The top of a forklift's lift cylinder needs a collar that joins the barrel, 80 mm outside and 70 mm bore, to a screwed gland, and lets trapped air out. With the barrel's end as datum, the gland's 110 mm flange seats 40 mm above it on four M8 screws on a 90 mm circle, and its 70.9 mm spigot fills the 40 mm below the flange, with an O-ring of 3 mm cord 14 mm under the flange and its lowest 14 mm relieved to 69 mm. Oil at up to 170 bar and the 60 mm rod's end stop together push the gland off with 67 kN, and a taper plug M12 serves as bleed; the trucks take 300 collars a year.

Threading a barrel with a 5 mm wall would leave little of it, so a separate ring carries the gland. It must weld to the barrel, hence S355, turned all over.

Below, a socket of 80.4 mm slips 15 mm over the tube, whose end meets a step. Above, the bore is 71 mm, wider than the barrel's, so that the gland's spigot does not depend on the drawn tube. Its mouth opens by 1 mm in radius over 3 mm, so the O-ring goes in uncut.

At 110 mm outside the ring matches the gland's flange and leaves 4.5 to 6 mm of steel on either side of the M8 threads. The 67 kN is 17 kN a screw, or 460 MPa, which a class 10.9 screw bears. The threads are 22 mm deep.

The bleed hole enters 8 mm above the barrel's end. That is below the O-ring and opposite the relieved part of the spigot, where the air collects.

The model, in CadQuery:

```python
"""Main collar."""

import math
import cadquery as cq

PITCH = {3: 0.5, 4: 0.7, 5: 0.8, 6: 1, 8: 1.25, 10: 1.5, 12: 1.75, 16: 2, 20: 2.5, 24: 3}
WELD_PLAY = 0.4

MAIN_CYLINDER = (70, 80, 60, 110, 16)
GLAND_SPIGOT = 40
COLLAR_SOCKET = 15


def turned(*corners):
    """A profile of (radius, z) corners revolved about z."""
    return cq.Workplane("XZ").polyline(corners).close().revolve(360, (0, 0, 0), (0, 1, 0))


def tap(m, depth):
    """Blind tapped holes, drilled three pitches deeper than the thread."""
    pitch = PITCH[m]
    core = math.ceil(round((m - pitch) * 10, 3)) / 10
    drilled = depth + 3 * pitch
    return turned((0, 0), (m / 2, 0), (m / 2, -depth), (core / 2, -depth), (core / 2, -drilled), (0, -drilled - 0.3 * core))


BLEED_Z = 8


def gland_seat(size):
    """The radius of the collar's bore, a little wider than the barrel's."""
    return size[0] / 2 + 0.5


size = MAIN_CYLINDER

socket, seat, r, low, top = (size[1] + WELD_PLAY) / 2, gland_seat(size), size[3] / 2, -COLLAR_SOCKET, GLAND_SPIGOT

collar = turned((socket + 1, low), (r - 1, low), (r, low + 1), (r, top - 1), (r - 1, top), (seat + 1, top), (seat, top - 3), (seat, 0), (socket, 0), (socket, low + 1))

gland_tap = tap(8, 22).val()
gland_bolts = (
    cq.Workplane("XY", origin=(0, 0, top))
    .polarArray((size[0] + size[3]) // 4, 45, 360, 4)
    .eachpoint(lambda loc: gland_tap.moved(loc), True)
)
bleed = cq.Workplane("YZ", origin=(0, 0, BLEED_Z)).circle(12 / 2).extrude(r)

result = collar.cut(gland_bolts).cut(bleed)
```
